This is the top of a leg that swings freely on the hip shaft of an unpowered walking machine. All heights are below the shaft axis.

It holds two flanged ball bearings, 17 × 26 × 5 mm with 28 × 1.1 mm flanges facing outward; their inner rings are clamped on the shaft against a 19 mm spacer centred on the leg. The leg is a square tube, 30 mm outside and 24 mm inside, that starts at 58 mm. Through its inward wall come M5 screws at 76 and 96 mm, and M4 screws at 62 and 110 mm that hold the stride stopper, which delivers blows of up to 22.5 N m about the hip at each step. The swing must stay as free as possible whatever the length tolerances add up to. The workshop makes four a year.

Free swing rules out loading the balls sideways, so only one bearing locates the leg. The inboard one is pressed into a 25.99 mm bore down to its flange. The outboard one slides in a 26.01 mm seat, and its flange recess is 0.5 mm deeper, so length errors end up as play. Both recesses are 29 mm across, which leaves 6.5 mm of metal in the 21 mm radius boss.

The spigot is 23.75 mm square and 60 mm long, so that all four screws from the inward side, down to 110 mm, thread into it. A 14 mm core, drilled up from the end, takes out weight. It is set 3 mm off centre, away from the screws, and so leaves them 7.9 mm of thread where a central core would leave 4.9 mm.

The piece is milled from 6061-T6, and both seats are bored on one axis.

The model, in OpenSCAD:

```openscad
// Outer hip boss. Its +x side faces the middle of the walker.

$fn = 96;
EPS = 0.01;

FINE_LEAD = 0.3;
HIP_BEARING = [17, 26, 5, 19.9];  // F6803
HIP_FLANGE = [28, 1.1];
SEAT_FIT = 0.01;  // a pressed seat is so much under (N7), a floating one over (H7)
FLANGE_ROOM = 1;
HIP_FLOAT = 0.5;  // under the flange of the floating hip bearing
TUBE = 30;
THIGH_WALL = 3;
SPIGOT_PLAY = 0.25;  // room for the scatter of extruded tube
SPIGOT_R = 2;
SPIGOT_LEAD = 1;
SPIGOT = TUBE - 2 * THIGH_WALL - SPIGOT_PLAY;
BOSS_R = 21;
NECK_R = 10;
OUTER_BOSS_W = 34;
OUTER_BOSS_END = 58;
OUTER_SPIGOT = 60;
OUTER_CORE = 14;  // drilled out, away from the screws
OUTER_CORE_X = -3;
OUTER_CORE_DEEP = 96;
OUTER_SCREWS_Z = [-76, -96];  // hold the outer tube on its spigot
HIP_SCREW = 5;
SPACER_L = 19;
BAR_DOWN = 86;  // below the hip
COLLAR_SPAN = 48;  // between the two collars
STOPPER_SCREW = 4;

COLLARS_Z = [-BAR_DOWN + COLLAR_SPAN / 2, -BAR_DOWN - COLLAR_SPAN / 2];
THREAD_DEEP = SPIGOT / 2 - OUTER_CORE_X - OUTER_CORE / 2 + 1;
HIP_SHOULDER = (OUTER_BOSS_W - SPACER_L) / 2 - HIP_BEARING[2] + HIP_FLANGE[1];
FLANGE_RECESS = HIP_FLANGE[0] + FLANGE_ROOM;
FLOATING_L = 9;

// The bore for a bearing, with the recess for its flange; runs up from z = 0.
module flanged_seat(d, recess, deep, length) {
    rotate_extrude()
        polygon([
            [0, -EPS],
            [recess / 2, -EPS],
            [recess / 2, deep],
            [d / 2 + FINE_LEAD, deep],
            [d / 2, deep + FINE_LEAD],
            [d / 2, length],
            [0, length]
        ]);
}

// A lightening hole, with the drill's point.
module core(d, depth) {
    rotate_extrude()
        polygon([[0, -EPS], [d / 2, -EPS], [d / 2, depth], [0, depth + 0.3 * d]]);
}

// The square end that goes into a leg tube; its tip is at z = 0.
module spigot(length) {
    c = SPIGOT / 2 - SPIGOT_R;
    hull()
        for (x = [-c, c], y = [-c, c])
            translate([x, y, 0]) {
                cylinder(r1 = SPIGOT_R - SPIGOT_LEAD, r2 = SPIGOT_R, h = SPIGOT_LEAD);
                translate([0, 0, SPIGOT_LEAD])
                    cylinder(r = SPIGOT_R, h = length - SPIGOT_LEAD);
            }
}

// A round boss on a neck that runs down to -end.
module boss_side(r, depth, end, neck) {
    offset(r = -neck)
        offset(delta = neck)
            union() {
                circle(r);
                translate([-depth / 2, -end])
                    square([depth, end]);
            }
}

// A screw hole in the +x side of the spigot.
module thread(z, d) {
    translate([SPIGOT / 2 + EPS, 0, z])
        rotate([0, -90, 0])
            cylinder(d = d, h = THREAD_DEEP + EPS);
}

difference() {
    union() {
        rotate([90, 0, 90])
            linear_extrude(OUTER_BOSS_W, center = true)
                boss_side(BOSS_R, TUBE, OUTER_BOSS_END, NECK_R);
        translate([0, 0, -OUTER_BOSS_END - OUTER_SPIGOT])
            spigot(OUTER_SPIGOT + 1);
    }

    // fixed bearing
    translate([OUTER_BOSS_W / 2, 0, 0])
        rotate([0, -90, 0])
            flanged_seat(HIP_BEARING[1] - SEAT_FIT, FLANGE_RECESS, HIP_SHOULDER, OUTER_BOSS_W);

    // floating bearing
    translate([-OUTER_BOSS_W / 2, 0, 0])
        rotate([0, 90, 0])
            flanged_seat(HIP_BEARING[1] + SEAT_FIT, FLANGE_RECESS, HIP_SHOULDER + HIP_FLOAT, FLOATING_L);

    translate([OUTER_CORE_X, 0, -OUTER_BOSS_END - OUTER_SPIGOT])
        core(OUTER_CORE, OUTER_CORE_DEEP);

    for (z = COLLARS_Z)
        thread(z, STOPPER_SCREW);
    for (z = OUTER_SCREWS_Z)
        thread(z, HIP_SCREW);
}
```
